This is the tube that grips a servo motor's wound stator and joins its two end brackets. Datum: rear end face and axis; the front end is at 92 mm.

- Stator: 75.09 mm across, from 26.5 to 76.5 mm; its wiring behind that is 72.4 across.
- Bracket spigots with O-rings: 74.96 × 5 in front, 72.96 × 6 behind.
- Four M4 screws run full length at (35.5, −21) and its quarter turns.
- M5 mounting screws, heads 8.5 across, on a 90 mm circle on the diagonals, driven from behind.
- On a flat at y = −40: a cap 37 wide and 26 high, centred at x 0, height 20, with a gasket that seals in all but the cap's own screws. These are M3 at x ±13.6, height 20, and must not let water in. Under the cap: an M3 earth screw at x −11, height 12.3; a plug 9.9 × 6.1 entering at x 0.9, height 13.8; a 2.5 mm pin clocking the stator at x 0, height 29.5.
- Warning label, 0.1 mm thick, in a shallow panel on the side at x = 40, height 49.

Torque 7.1 N m, about 100 °C, earth path to both brackets. Stay within 80 mm square. 50,000 a year.

The section is constant but for the bore, so I extrude it in 6063-T6, and the four 4.5 mm screw holes come with it. Four lobes, 51 mm wide, carry those holes. The flutes between them run in to radius 39.9, which leaves 5.1 mm to each M5 centre for a head of 4.25 mm radius, and a 2.4 mm wall.

The bore is 75 in front and 73 behind. The step at 26.5 mm stops the stator, and its wiring passes through the smaller bore. The 0.09 mm of interference is not all lost at 100 °C: 0.02 to 0.03 mm remains at nominal size, ample for 7.1 N m. A bore 0.03 mm over size loses that grip when hot; the pin can then take the torque alone, 190 N at 39 MPa of shear.

The plug gets a window of 12 × 8 mm with R2.5 corners, which a cutter can mill. The cap's threads are blind, 4.2 mm deep in holes drilled 5 mm deep, because the lobe is just thick enough there. The tube is anodised, but bore, ends and threads stay bare, so the end faces carry the earth current.

The model, in FreeCAD:

```python
"""Housing. Origin: the middle of the rear end. The stator is shrunk in against the step of the bore."""

import math

import FreeCAD as App
import Part
from FreeCAD import Vector

FRAME = 80
LOBE, LOBE_R = 51, 3
FLUTE_D, FLUTE_BLEND = 79.8, 5
HOUSING_Z, HOUSING_L = 25, 92
LEAD_IN = 0.5
M3_CORE = 2.5
M4_CLEAR = 4.5
TIE_X, TIE_Y = 35.5, -21
PANEL_W, PANEL_DEEP = 32, 0.15
FRONT_BORE, REAR_BORE = 75, 73
WINDOW_Z, WINDOW_W, WINDOW_H, WINDOW_R = 38.5, 12, 8, 2.5  # the phase plug goes in here
EARTH_X, EARTH_Z = -11, 37.3
STATOR_PIN_D = 2.5
STATOR_PIN_Z = 54.5
STACK_Z = 51.5
TAIL_Y = 33.5
COIL_TAILS = [(5.2, TAIL_Y), (-7.05, TAIL_Y)]
PORT_X = -(COIL_TAILS[0][0] + COIL_TAILS[1][0]) / 2
PIN_FIT = 0.02
CAP_Z = 45
CAP_SCREW_X = 13.6
CAP_THREAD_L = 4.2
CAP_DRILL_L = 5


def quarters(x, y):
    """The same place in each of the four lobes."""
    return [(x, y), (-y, x), (-x, -y), (y, -x)]


TIES = quarters(TIE_X, TIE_Y)


def outline():
    """The housing's outer section: four lobes, and flutes that clear the mounting screws."""
    end, side, flute_r = FRAME / 2, LOBE / 2, FLUTE_D / 2

    # centre of the blend between a lobe's side and the flute
    blend_y = side + FLUTE_BLEND
    blend_x = math.sqrt((flute_r + FLUTE_BLEND) ** 2 - blend_y ** 2)
    scale = flute_r / (flute_r + FLUTE_BLEND)
    flute_x, flute_y = blend_x * scale, blend_y * scale
    middle = (math.pi / 2 + math.atan2(blend_y, -blend_x)) / 2
    mid_x = blend_x + FLUTE_BLEND * math.cos(middle)
    mid_y = blend_y - FLUTE_BLEND * math.sin(middle)

    # middle of the rounded corner of a lobe
    corner = LOBE_R * (1 - math.sqrt(0.5))
    diagonal = flute_r * math.sqrt(0.5)

    lobe = [
        Part.Arc(Vector(flute_x, -flute_y, 0), Vector(mid_x, -mid_y, 0), Vector(blend_x, -side, 0)),
        Part.LineSegment(Vector(blend_x, -side, 0), Vector(end - LOBE_R, -side, 0)),
        Part.Arc(Vector(end - LOBE_R, -side, 0), Vector(end - corner, -side + corner, 0), Vector(end, -side + LOBE_R, 0)),
        Part.LineSegment(Vector(end, -side + LOBE_R, 0), Vector(end, side - LOBE_R, 0)),
        Part.Arc(Vector(end, side - LOBE_R, 0), Vector(end - corner, side - corner, 0), Vector(end - LOBE_R, side, 0)),
        Part.LineSegment(Vector(end - LOBE_R, side, 0), Vector(blend_x, side, 0)),
        Part.Arc(Vector(blend_x, side, 0), Vector(mid_x, mid_y, 0), Vector(flute_x, flute_y, 0)),
        Part.Arc(Vector(flute_x, flute_y, 0), Vector(diagonal, diagonal, 0), Vector(flute_y, flute_x, 0)),
    ]
    edges = []
    for turn in (0, 90, 180, 270):
        edges += [curve.toShape().rotated(Vector(0, 0, 0), Vector(0, 0, 1), turn) for curve in lobe]
    return Part.Face(Part.Wire(edges))


def half_section(*points):
    """A closed profile of (radius, z) to revolve about the axis."""
    corners = [Vector(r, 0, z) for r, z in points]
    return Part.Face(Part.makePolygon(corners + corners[:1]))


def housing_section():
    """The extruded profile, less its bore."""
    body = outline().extrude(Vector(0, 0, HOUSING_L))
    cutters = [Part.makeBox(2 * PANEL_DEEP, PANEL_W, HOUSING_L, Vector(x - PANEL_DEEP, -PANEL_W / 2, 0))
               for x in (FRAME / 2, -FRAME / 2)]
    cutters += [Part.makeCylinder(M4_CLEAR / 2, HOUSING_L, Vector(x, y, 0)) for x, y in TIES]
    return body.cut(cutters)


def side_hole(place, diameter, depth):
    """A hole at (x, z), drilled into the housing from its -y side."""
    x, z = place
    return Part.makeCylinder(diameter / 2, depth, Vector(x, -FRAME / 2, z), Vector(0, 1, 0))


CAP_TAPS, EARTH_TAP = [(x, CAP_Z - HOUSING_Z) for x in (-CAP_SCREW_X, CAP_SCREW_X)], (EARTH_X, EARTH_Z - HOUSING_Z)
STATOR_PIN_HOLE = (0, STATOR_PIN_Z - HOUSING_Z)
HOUSING_BORE = [(FRONT_BORE / 2 + LEAD_IN, HOUSING_L), (FRONT_BORE / 2, HOUSING_L - 2 * LEAD_IN), (FRONT_BORE / 2, STACK_Z - HOUSING_Z),
                (REAR_BORE / 2, STACK_Z - HOUSING_Z), (REAR_BORE / 2, 2 * LEAD_IN), (REAR_BORE / 2 + LEAD_IN, 0)]

housing = housing_section()
bore = half_section((0, HOUSING_L), *HOUSING_BORE, (0, 0)).revolve(Vector(0, 0, 0), Vector(0, 0, 1), 360)
housing = housing.cut(bore)

window = Part.makeBox(WINDOW_W, FRAME / 4, WINDOW_H,
                      Vector(PORT_X - WINDOW_W / 2, -FRAME / 2, WINDOW_Z - HOUSING_Z - WINDOW_H / 2))
window = window.makeFillet(WINDOW_R, [e for e in window.Edges if e.BoundBox.YLength > FRAME / 4 - 0.01])
housing = housing.cut([
    window,
    side_hole(EARTH_TAP, 3, FRAME / 4),
    side_hole(STATOR_PIN_HOLE, STATOR_PIN_D - PIN_FIT, FRAME / 4),
])
for d, depth in ((3, CAP_THREAD_L), (M3_CORE, CAP_DRILL_L)):
    housing = housing.cut([side_hole(tap, d, depth) for tap in CAP_TAPS])

result = housing.removeSplitter()
Part.show(result)
```
